A parent opens a drawer with one hand while holding a child with the other. We need the pull for it.

- It sits on a flat front, which has two 4.5 mm holes, 288 mm apart on a level line.
- M4 x 35 screws come through from behind and stand 19 mm out of the front. They are put in blind, so they should find their way.
- Finger room behind the grip: at least 20 mm everywhere.
- Load: a 27 kg child may hang on the middle, 267 N downward.
- No sharp edges; wet hands and wipes every day.
- 6,000 a year, all alike.

At 6,000 a year a die pays, so the handle is cast in zinc, then drilled, tapped, polished and plated satin chrome. The cavity pulls off the front and the core off the seat, with one flat parting there. Outer faces have 1 degree of draft, and the room inside has 3.

The bar is about 14 mm wide, 6 mm thick and gently bowed, 33 mm proud at the middle. That leaves 27 mm for fingers there and over 22 mm beside the feet. With 267 N on a 273 mm span, a section of about 14 x 5 mm sees some 110 MPa, about half of what cast zinc takes before it yields.

Each foot is cored to a 9 mm hollow that narrows to the thread, so it leads the screw in. The M4 thread runs from 11 to 22 mm deep. The screw fills 8 mm of it, two diameters, and doesn't bottom. Outer edges are rounded to 1 mm; those under the bar are cast square, so polishing must break them.

CAD program (CadQuery, mm):

```python
"""Handle."""

import math
import cadquery as cq

HANDLE_CENTRES = 288  # standard handle spacing, 9 x 32
HANDLE_W, HANDLE_PROUD, BAR_T = 15, 33, 6
BOW_R, CROWN_R, HANDLE_EDGE_R = 2800, 25, 1
FOOT_W, FOOT_R = 15, 16
DRAFT, INNER_DRAFT = 1, 3
M4 = 4
M4_CORE = 3.3
TAP_DEPTH = 22
TAP_DRILL_DEPTH = 25
HOLLOW_D, HOLLOW_L, PIN_D, CORE_DRAFT = 9, 11, 3.2, 1.5  # each foot is cored out to a funnel that leads the screw into its thread
BOW_Z = HANDLE_PROUD - BOW_R


def make_finger_room():
    """The room between the handle's feet and under its bowed bar."""
    middle, lean = (HANDLE_CENTRES - FOOT_W) / 2 + FOOT_R, HANDLE_PROUD * math.tan(math.radians(INNER_DRAFT))
    foot = cq.Workplane(obj=cq.Solid.makeCone(FOOT_R, FOOT_R + lean, HANDLE_PROUD, cq.Vector(middle, 0, 0)))
    return (
        cq.Workplane("XZ", origin=(0, 0.75 * FOOT_R, BOW_Z))
        .circle(BOW_R - BAR_T)
        .extrude(1.5 * FOOT_R)
        .intersect(cq.Workplane().box(2 * middle, 2 * FOOT_R, HANDLE_PROUD, centered=(True, True, False)))
        .cut(foot)
        .cut(foot.mirror("YZ"))
        .faces(">Z")
        .edges("<X or >X")
        .fillet(1.5 * HANDLE_EDGE_R)
    )


def make_foot_core():
    slope, funnel = math.tan(math.radians(CORE_DRAFT)), HOLLOW_L - (HOLLOW_D - M4) / 2
    outline = (
        cq.Sketch()
        .polygon([
            (0, 0), (HOLLOW_D / 2, 0), (HOLLOW_D / 2 - slope * funnel, funnel), (PIN_D / 2, HOLLOW_L + (M4 - PIN_D) / 2),
            (PIN_D / 2 - slope * (TAP_DRILL_DEPTH - HOLLOW_L), TAP_DRILL_DEPTH), (0, TAP_DRILL_DEPTH), (0, 0),
        ])
        .vertices("not (<X or <Y)")
        .fillet(HANDLE_EDGE_R / 2)
    )
    return cq.Workplane("XZ").placeSketch(outline).revolve(360, (0, 0, 0), (0, 1, 0))


tapped = True

end = (HANDLE_CENTRES + FOOT_W) / 2 - FOOT_R
corner = end + math.sqrt(FOOT_R**2 - (HANDLE_W / 2) ** 2)
crown = (
    cq.Workplane("YZ")
    .moveTo(0, HANDLE_PROUD - CROWN_R)
    .circle(CROWN_R)
    .revolve(8, (0, BOW_Z, 0), (1, BOW_Z, 0))
    .rotate((0, 0, BOW_Z), (0, 1, BOW_Z), -4)
)
handle = (
    cq.Workplane()
    .moveTo(-corner, -HANDLE_W / 2)
    .lineTo(corner, -HANDLE_W / 2)
    .threePointArc((end + FOOT_R, 0), (corner, HANDLE_W / 2))
    .lineTo(-corner, HANDLE_W / 2)
    .threePointArc((-end - FOOT_R, 0), (-corner, -HANDLE_W / 2))
    .close()
    .extrude(HANDLE_PROUD + 1, taper=DRAFT)
    .intersect(crown)
    .edges("not <Z")
    .fillet(HANDLE_EDGE_R)
    .cut(make_finger_room())
)
core = make_foot_core()
for x in (-HANDLE_CENTRES / 2, HANDLE_CENTRES / 2):
    handle = handle.cut(core.translate((x, 0, 0)))
if tapped:
    for diameter, depth in ((M4_CORE, TAP_DRILL_DEPTH), (M4, TAP_DEPTH)):
        handle = handle.cut(cq.Workplane().rarray(HANDLE_CENTRES, 1, 2, 1).circle(diameter / 2).extrude(depth))

result = handle
```
